The table spindle of a welding positioner needs a cover at its lower end. It keeps dust out, and fresh grease for both spindle bearings has to enter through it.

Datum is the housing's lower face. The housing is 130 mm across, bored 89.96 mm, with four M6 threads 14 mm deep on a 110 mm circle, at 45 degrees. Inside, the cup of the lower bearing, a 30210, ends 4 mm above the face and must not be touched. The bearing's cage turns and stands about 2.4 mm out of the cup, some 78 mm across; bearing tables ask for a free room 85 mm across there, to 4.5 mm below the cup. Below the face hang the turning parts: a locknut 65 mm across, a tab washer about 69 mm across, and the spindle's end, which reaches 16 mm down. The grease gun fits a standard M6 nipple. The only load is grease pressure. The arm may turn upside down. 60 a year.

This is a round lid over turning parts, so I turn it from S235 bar and drill five holes. The outside matches the housing at 130 mm.

A spigot of 89.92 mm centres it in the bore. It is only 3 mm long and stops 1 mm short of the bearing's cup, so the screws pull the cap against the housing and never against the bearing.

The room inside is 85 mm across and 18 mm deep below the face. That clears the spindle's end by 2 mm and the tab washer by almost 8 mm all round, yet holds little idle grease. The bearing's cage sets the width: a room of 80 mm would clear the nut and washer too, but its spigot would leave the cage only about 1 mm all round, and its bore would be 5 mm under the 85 mm that the cage should have. At 85 mm the cage has about 3.5 mm all round, and the spigot still has a wall of almost 2.5 mm. The floor is 8 mm thick, enough for the nipple's M6 thread in its middle. Four M6 × 35 screws pass through the 26 mm rim and grip 9 mm in the housing.

The model, in FreeCAD:

```python
"""Spindle cap."""

import math
import FreeCAD as App
import Part
from FreeCAD import Vector


def sin(degrees):
    return math.sin(math.radians(degrees))


def cos(degrees):
    return math.cos(math.radians(degrees))


def bolt_circle(count, diameter, first=0, centre=(0, 0)):
    angles = [first + 360 * k / count for k in range(count)]
    return [(centre[0] + diameter / 2 * cos(a), centre[1] + diameter / 2 * sin(a)) for a in angles]


CLEAR = {3: 3.4, 4: 4.5, 5: 5.5, 6: 6.6, 8: 9, 10: 11, 12: 13.5, 16: 17.5}
SPIGOT_PLAY = 0.04
HOUSED = 0.04
CHAMFER = 1

LOWER_BEARING_OD = 90
SPINDLE_HOUSING_D = 130
SPINDLE_CAP_BORE = 85  # the free room that the lower bearing's cage needs
SPINDLE_CAP_T, SPINDLE_CAP_FLOOR, SPINDLE_CAP_SPIGOT_L, SPINDLE_CAP_SPOTS = 26, 8, 3, bolt_circle(4, 110, 45)
SPINDLE_CAP_SPIGOT_D = LOWER_BEARING_OD - HOUSED - SPIGOT_PLAY
SPINDLE_CAP_NIPPLE_D = 6

SPINDLE_CAP_OUTSIDE = [
    (0, -SPINDLE_CAP_T),
    (SPINDLE_HOUSING_D / 2 - CHAMFER, -SPINDLE_CAP_T),
    (SPINDLE_HOUSING_D / 2, -SPINDLE_CAP_T + CHAMFER),
    (SPINDLE_HOUSING_D / 2, -CHAMFER),
    (SPINDLE_HOUSING_D / 2 - CHAMFER, 0),
    (SPINDLE_CAP_SPIGOT_D / 2, 0),
    (SPINDLE_CAP_SPIGOT_D / 2, SPINDLE_CAP_SPIGOT_L - CHAMFER),
    (SPINDLE_CAP_SPIGOT_D / 2 - CHAMFER, SPINDLE_CAP_SPIGOT_L),
]
SPINDLE_CAP_INSIDE = [
    (SPINDLE_CAP_BORE / 2, SPINDLE_CAP_SPIGOT_L),
    (SPINDLE_CAP_BORE / 2, SPINDLE_CAP_FLOOR - SPINDLE_CAP_T),
    (0, SPINDLE_CAP_FLOOR - SPINDLE_CAP_T),
]

outline = [Vector(r, 0, z) for r, z in SPINDLE_CAP_OUTSIDE + SPINDLE_CAP_INSIDE]
profile = Part.Face(Part.makePolygon(outline + outline[:1]))
cap = profile.revolve(Vector(0, 0, 0), Vector(0, 0, 1), 360)

holes = [Part.makeCylinder(CLEAR[6] / 2, SPINDLE_CAP_T, Vector(x, y, -SPINDLE_CAP_T)) for x, y in SPINDLE_CAP_SPOTS]
nipple = Part.makeCylinder(SPINDLE_CAP_NIPPLE_D / 2, SPINDLE_CAP_FLOOR, Vector(0, 0, -SPINDLE_CAP_T))

result = cap.cut(holes + [nipple]).removeSplitter()
Part.show(result)
```
